One side of a cargo drone's landing gear: two legs and what joins them at the ground. Origin on the ground under the aircraft's centre, x outward, y fore and aft.

- **Legs:** their axes pass x = 200, y = ±311 at height 325, and move out 0.2 mm in x and 0.28 mm in y for each mm of drop.
- **Top:** each leg enters a 30.4 mm socket, 50 mm deep along the leg, under a plate at height 572. A level M5 bolt crosses it 36 mm below the plate, measured along the leg. The sockets go onto the legs first, then their plates are bolted to the frame.
- **Rack:** closed rings of 30.4 mm bore at height 325, slid on from the legs' tops before the sockets, with M4 bolts fore and aft, square to the leg, 13 mm above and below along the leg.
- **Feet:** rubber, 30 mm bore, 72 mm long, lying fore and aft at y = ±260, axis 27 mm up, with M4 bolts at ±25 mm, square to the plane of the legs.

Midway between the feet it must pass over a stone 80 mm high and 120 long. A hard landing puts 463 N up and 154 N sideways on each foot. 120 a year.

Every interface is a 30 mm round, so one bent tube can be both legs and the bar between the feet, with no joints near the ground. I use 6061 tube, 30 x 1.5 mm. It is bent on a mandrel in the softer T4 temper and then aged to T6, because hard tube tends to crack in bends.

All six bends have a 60 mm centre-line radius, so one tool makes them, and all lie in one plane. Between the feet the tube rises to 122 mm. Its underside clears 107 mm over a flat stretch of 145 mm, which passes the stone.

The worst place is at the socket's mouth. Taking no help from the rack, 463 N x 100 mm plus 154 N x 525 mm is 127 N m. On 912 mm³ that makes 139 MPa, against 240.

The ends stop 7 mm below the plates, measured along the leg's axis. They are cut square to the leaning legs, so their upper edges come within 1.7 mm. Ten cross holes are drilled in a jig after bending, so the bends' errors don't reach them.

The part in OpenSCAD (millimetres):

```openscad
// Landing loop.

$fn = 96;

ARM_Z = 610;
FRAME_H = 60;
PLATE = 2;
FLOOR_Z = ARM_Z - FRAME_H / 2;
UNDER_Z = FLOOR_Z - PLATE;
LEG_D = 30;
LEG_WALL = 1.5;
LEG_BEND = 60;
// the leg at the rack, and its run for each mm of drop
RACK_Z = 325;
LEG_AT = [200, 311];
LEG_SPLAY = [0.2, 0.28];
FOOT_Z = 27;
FOOT_Y = 260;
FOOT_BOLT = 25;
ARCH_FOOT = 185;
ARCH_TOP = 100;
ARCH_Z = 122;
FLANGE_T = 6;
LEG_GAP = 7;
SLEEVE_BOLT = 36;
TEE_BOLT = 13;
CLEAR_4 = 4.5;
CLEAR_5 = 5.5;
SIDES = [1, -1];

function on_leg(z) = [
    LEG_AT[0] + LEG_SPLAY[0] * (RACK_Z - z),
    LEG_AT[1] + LEG_SPLAY[1] * (RACK_Z - z),
    z
];

function unit(v) = v / norm(v);

LEG_UP = unit(on_leg(1) - on_leg(0));
LEG_TOP = on_leg(UNDER_Z - FLANGE_T);
LOOP_NORMAL = [1, 0, LEG_SPLAY[0]];

// A point in the plane of the left loop.
function on_loop(y, z) = [on_leg(z)[0], y, z];

// The same point drawn flat: y across, the slope of the loop upwards.
function flat(p) = [p[1], p[2] * norm([1, LEG_SPLAY[0]])];

function both_ends(half) = concat(
    half,
    [for (i = [len(half) - 1 : -1 : 0]) [-half[i][0], half[i][1]]]
);

LOOP_CORNERS = both_ends([
    flat(LEG_TOP - LEG_GAP * LEG_UP),
    flat(on_leg(FOOT_Z)),
    flat(on_loop(ARCH_FOOT, FOOT_Z)),
    flat(on_loop(ARCH_TOP, ARCH_Z))
]);

// Direction of the straight that leaves corner i.
function heading(i) =
    let (d = LOOP_CORNERS[i + 1] - LOOP_CORNERS[i])
    atan2(d[1], d[0]);

function left(a) = [-sin(a), cos(a)];

// The bend at corner i, as a list of [point, heading].
function bend(i) =
    let (
        a = heading(i - 1),
        change = heading(i) - a,
        turn = change - 360 * round(change / 360),
        r = LEG_BEND * sign(turn),
        start = LOOP_CORNERS[i]
            - LEG_BEND * tan(abs(turn) / 2) * [cos(a), sin(a)],
        centre = start + r * left(a),
        steps = ceil($fn * abs(turn) / 360)
    )
    [for (k = [0 : steps])
        let (h = a + turn * k / steps)
        [centre - r * left(h), h]];

// A circle of points square to the path.
function ring(at, r) = [
    for (j = [0 : $fn - 1])
        let (
            u = 360 * j / $fn,
            p = at[0] + r * cos(u) * left(at[1])
        )
        [p[0], p[1], r * sin(u)]
];

// The bent tube, flat: out along its skin and back along its bore.
module tube() {
    last = len(LOOP_CORNERS) - 1;
    path = concat(
        [[LOOP_CORNERS[0], heading(0)]],
        [for (i = [1 : last - 1]) each bend(i)],
        [[LOOP_CORNERS[last], heading(last - 1)]]
    );
    rings = concat(
        [for (at = path) ring(at, LEG_D / 2)],
        [for (i = [len(path) - 1 : -1 : 0])
            ring(path[i], LEG_D / 2 - LEG_WALL)]
    );
    n = len(rings);
    polyhedron(
        points = [for (circle_points = rings) each circle_points],
        faces = [
            for (k = [0 : n - 1], j = [0 : $fn - 1])
                let (k2 = (k + 1) % n, j2 = (j + 1) % $fn)
                [k * $fn + j, k2 * $fn + j, k2 * $fn + j2, k * $fn + j2]
        ],
        convexity = 10
    );
}

// A round cross hole through the tube, along a direction.
module hole(middle, along, d) {
    translate(middle)
        rotate([0, acos(along[2] / norm(along)), atan2(along[1], along[0])])
            cylinder(d = d, h = 2 * LEG_D, center = true);
}

// The cross holes in one half of the loop.
module loop_holes() {
    hole(LEG_TOP - SLEEVE_BOLT * LEG_UP,
         [-LEG_SPLAY[1], LEG_SPLAY[0], 0], CLEAR_5);
    for (side = SIDES) {
        hole(on_leg(RACK_Z) + side * TEE_BOLT * LEG_UP,
             [0, 1, LEG_SPLAY[1]], CLEAR_4);
        hole(on_loop(FOOT_Y + side * FOOT_BOLT, FOOT_Z),
             LOOP_NORMAL, CLEAR_4);
    }
}

module landing_loop() {
    difference() {
        translate([on_leg(0)[0], 0, 0])
            rotate([0, -atan(LEG_SPLAY[0]), 0])
                rotate([90, 0, 90])
                    tube();
        loop_holes();
        mirror([0, 1, 0])
            loop_holes();
    }
}

landing_loop();
```
